Design the last-resort stop for the upright axis of a robot arm. If the control fails, a lug on the turning column runs into this part, which stands on the fixed base.

- It stands 126 mm from the axis, in a solid cast-aluminium boss 60 mm wide and 30 mm deep. Datum: the boss's top.
- The column's ring passes 15 mm from the part's centre line.
- A rubber sleeve, 18 mm bore, 24 mm outside and 28 mm long, is glued on and takes gentle contact. It starts 17 mm above the datum.
- The lug's underside is 24 mm above the datum.
- A full-speed run-in brings 440 J. The cast lug should see no more than about 20 kN.
- It may be spoilt by such a run-in, but must not break off, and must be easy to replace.
- 60 a year, plus spares.

A stiff stop would turn 440 J into a force that breaks the cast lug. This one absorbs the energy by bending, so it is a solid pin of ductile S355, turned in one piece.

The sleeve sets the diameter at 18 mm. The fully plastic moment is 18³/6 × 450 MPa = 437 N m, taking 450 MPa as the steel's stress while it flows. It then has to bend 440 / 437 = 1 radian, or about 58°. The lug's lower edge bears some 22 mm above the fillet at the root, so the force stays near 20 kN. A hardened steel of twice the strength would double that.

The pin is 46 mm long and carries the whole sleeve with 1 mm to spare. Its foot is 28 mm across and 26 mm deep, to spread the moment in the softer casting. The shoulder also gives a washer an edge to hold down, so a pin bent away from the washer's screw lifts out. But the lug can come from either side, and the screw stands 21 mm from the centre line on one of them: at 58° the pin leans out some 37 mm over it and keeps the key away. The screw has no better place: behind the pin the base's casting ends 20 mm from the centre line, and in front the column's ring covers it. As drawn, with a steel washer and a cap screw, a pin bent that way is not easy to replace. Before the arm is built, both must be exchanged. The new washer is of nylon, 18 mm across and 1.6 mm thick like the steel one, and laps 2 mm over the shoulder along some 9 mm. That lip shears at 9 × 1.6 mm × 70 MPa = 1 kN at most, so 100 N on a ten-to-one lever under the leaning pin brings it out past its screw; a steel washer would take about four times as much. The key then reaches the screw, and each spare pin comes with a new washer. Until then the washer has little more than the pin's 0.22 kg to hold: in a run-in the foot presses on its seat with over 50 kN in all, and jams there. The new M6 screw needs a button head, 4.9 mm high with the washer, as the bent pin passes 7.5 mm above the datum over its middle; the cap head now drawn, 7.6 mm high, would be struck. Threadlocker holds the screw when the nylon creeps. A 2 mm fillet at the root keeps the bend from starting a crack.

The part in OpenSCAD (millimetres):

```openscad
// Stop pin. z = 0 is the foot's underside; the boss's top, the brief's datum, is at z = 26.

$fn = 96;

STOP_PIN_D = 18;
STOP_PIN_L = 46;
STOP_ROOT_R = 2;
STOP_FOOT_D = 28;  // a washer laps 2 mm over its edge; it must be of nylon, not steel as drawn, to give way when a bent pin is levered out
STOP_FOOT_L = 26;
FIT = 0.02;     // a pilot's clearance, taken off the shaft
LEAD_IN = 0.5;  // chamfer at mouths and ends

module stop_pin() {
    foot_r = STOP_FOOT_D / 2 - FIT;
    pin_r = STOP_PIN_D / 2;
    top = STOP_FOOT_L + STOP_PIN_L;
    steps = $fn / 4;

    rotate_extrude()
        polygon(concat(
            [
                [0, 0],
                [foot_r - LEAD_IN, 0],
                [foot_r, LEAD_IN],
                [foot_r, STOP_FOOT_L - LEAD_IN],
                [foot_r - LEAD_IN, STOP_FOOT_L]
            ],
            // root fillet, from the foot's top up to the pin
            [for (i = [0 : steps])
                let (a = 270 - 90 * i / steps)
                [pin_r + STOP_ROOT_R * (1 + cos(a)), STOP_FOOT_L + STOP_ROOT_R * (1 + sin(a))]
            ],
            [
                [pin_r, top - LEAD_IN],
                [pin_r - LEAD_IN, top],
                [0, top]
            ]
        ));
}

stop_pin();
```
